Above each fore foot of a towed sonar body, a spacer passes the landing load from a stack of ballast up to the plate that carries the equipment. The ballast's top and the plate's underside are flat, parallel and 86 mm apart, and an M8 stud runs through both on the spacer's axis, with a nut on the plate. If the 145 kg body lands on this corner alone the spacer bears 1.42 kN, it stands in seawater throughout its life, and 50 are needed a year.

Only the length and the stud are fixed, so a plain tube is enough: 316 stainless, 16 mm outside with a 3.5 mm wall, sawn to 86 mm. Its 9 mm bore passes the M8 stud with 0.5 mm all round.

The section is π/4 × (16² − 9²) = 137 mm². The landing load puts 1,420 / 137 = 10 MPa in it, which leaves ample room for the stud's own squeeze. The tube is about five diameters long, too stubby to buckle at that stress.

The saw cuts both ends square. Tumbling takes off the burrs, which would otherwise settle under the nut and slacken the stud. The part is then passivated.

CAD program (CadQuery, mm):

```python
"""Pillar. It stands on the ballast, over a fore foot."""

import cadquery as cq

SHELL_T = 6
FOOT_H = 50
PLATE_Z = 222
FLOOR_Z = FOOT_H + SHELL_T
POST_D = 16
POST_WALL = 3.5
BALLAST = (100, 216, 40)
BALLAST_TOP = FLOOR_Z + 2 * BALLAST[2]
PILLAR_L = PLATE_Z - BALLAST_TOP

bore = POST_D - 2 * POST_WALL
outer = POST_D
height = PILLAR_L

result = cq.Workplane("XY").circle(outer / 2).circle(bore / 2).extrude(height)
```
